- 400,000 a year, for the geared rotors of a toy quadcopter.
- It turns at up to 6,100 rpm and carries 4.5 mN m from gear wheel to propeller sleeve, with 0.44 N of lift.
- Heights from the wheel's underside, upward:
  - acetal wheel: bore 2.0 mm, 0 to 3 mm; pressed on for good
  - two bronze bushes: bore 2.0 mm, 3.1 to 6.1 and 16.5 to 19.5 mm
  - acetal propeller sleeve: bore 1.7 mm, 19.7 to 31.2 mm; pressed on for good
- The wheel is put on from the top end; then the shaft enters the bushes from below.
- 1.2 mm of room under the wheel.
- Worst knock: 10 N sideways at 37 mm, when the craft lands on its back.

The knock decides the material. Just above the upper bush the moment is 10 x (37 - 20) = 170 N mm, which is about 300 MPa in a 1.8 mm section. Boron bolt steel, hardened after forming, takes that with a good margin.

At this number the shaft is cold headed from wire, with almost no waste. The head, 3.2 mm across and 0.6 thick, fits the room under the wheel and stops the wheel from slipping off downward.

Diameters step down toward the top, so that each piece passes freely to its place. The wheel's seat is knurled to 2.1 mm for a 2.0 bore. The journal is ground to 1.96 mm, 0.04 mm of play in the bushes. The top is knurled to 1.8 mm for the sleeve's 1.7 mm bore, over 11.5 mm of length. The tip is chamfered to start the sleeve. A black finish ends the work.

The part in build123d (millimetres):

```python
"""Rotor shaft."""

from build123d import *

LEAD_IN = 0.3
GEAR_Z = -8.2
GEAR_HUB_L = 3
TUBE_TOP = 11
BUSH_PROUD = 0.3
SHAFT_D, SHAFT_HEAD_D, SHAFT_HEAD_L = 1.96, 3.2, 0.6
SHAFT_SEAT_D, SHAFT_TIP_D, SHAFT_TOP = 2.1, 1.8, 23  # both ends are knurled; the tip stands 4 inside the propeller's hub
SLEEVE_Z = TUBE_TOP + BUSH_PROUD + 0.2  # with the gap over the gear, 0.3 of end play


def shaft_profile(journal=SHAFT_D):
    """Radius and height of the shaft from its head to its tip; z = 0 under the gear."""
    head, seat, tip = SHAFT_HEAD_D / 2, SHAFT_SEAT_D / 2, SHAFT_TIP_D / 2
    step, top = SLEEVE_Z - GEAR_Z, SHAFT_TOP - GEAR_Z
    return [(0, -SHAFT_HEAD_L), (head - 0.2, -SHAFT_HEAD_L), (head, 0.2 - SHAFT_HEAD_L), (head, 0), (seat, 0), (seat, GEAR_HUB_L - 0.2),
            (journal / 2, GEAR_HUB_L), (journal / 2, step), (tip, step + LEAD_IN), (tip, top - LEAD_IN), (tip - 0.2, top), (0, top)]


with BuildPart() as shaft:
    with BuildSketch(Plane.XZ):
        Polygon(*shaft_profile(), align=None)
    revolve(axis=Axis.Z)

result = shaft.part
```
